A grab hangs on a link that swings freely about a level pin. We need a firm end to that swing at 75° each way from plumb, one stop at each end of the pin. That makes 600 a year.

Take the pin's axis as zero. Each link side is 2 mm thick and 14 mm wide. It has a 7 mm radius round the axis, then straight flanks that stay clear for 10.5 mm down the link. Above it is a 3 mm plate, from 8 to 11 mm over the axis, with a slot of 12.25 × 6.25 mm centred over the pin. The tabs of the 3 mm hanger ear that carries the pin, and of a cheek on top of the plate, fill the slot's outer half and leave 3.1 mm of its width for the stop. The link side runs under the middle of that room.

A sideways push on the grab brings 5.5 N·m against the two stops together. Grit will get in.

The link's own flank is the best face to land on, so the stop is a saddle with two slopes that match it at 75° each way. Each slope reaches 9 mm along the flank, inside the 10.5 mm that is clear. Bearing at that end, the pair takes 5,500 / 9 = 611 N, about 305 N each.

Between the slopes an arch of 7.5 mm radius clears the link's round by 0.5 mm. That leaves only 0.5 mm below the plate at the crown, so the 12 mm tab above, as deep as the plate, joins the two halves.

It is laser-cut from 3 mm S235 to suit the slot. That covers the link side's 2 mm with about half a millimetre over on each face. It is welded in and painted with the plate.

CAD program (OpenSCAD, mm):

```openscad
// Swing stop. A saddle inside each hanger ear; the link's side lies flat on one of its slopes at each end of the upper swing

$fn = 96;

UPPER_SWING_END = 75;
HEAVY_T = 3;
PLATE_Z = 8;
SHARED_TAB_L = 12;
// the upper swing's stops, inside the ears: the room for the link's round, and how far down its edge they bear
SADDLE_R = 7.5;
SADDLE_REACH = 9;
LINK_W = 14;

// A point on a circle, moved on along the tangent, anticlockwise.
function polar(centre, radius, angle, on = 0) =
    centre + radius * [cos(angle), sin(angle)] + on * [-sin(angle), cos(angle)];

heel = polar([0, 0], LINK_W / 2, UPPER_SWING_END, -sqrt(pow(SADDLE_R, 2) - pow(LINK_W / 2, 2)));
toe = polar([0, 0], LINK_W / 2, UPPER_SWING_END, -SADDLE_REACH);
tab = SHARED_TAB_L / 2;
plate_top = PLATE_Z + HEAVY_T;

module profile() {
    heel_angle = atan2(heel[1], heel[0]);
    steps = $fn / 4;
    saddle = [for (i = [0:steps])
        polar([0, 0], SADDLE_R, 180 - heel_angle - i * (180 - 2 * heel_angle) / steps)];
    side = [toe, [toe[0], PLATE_Z], [tab, PLATE_Z], [tab, plate_top]];
    other_side = [for (i = [len(side) - 1:-1:0]) [-side[i][0], side[i][1]]];
    polygon(concat(saddle, side, other_side));
}

linear_extrude(height = HEAVY_T)
    profile();
```
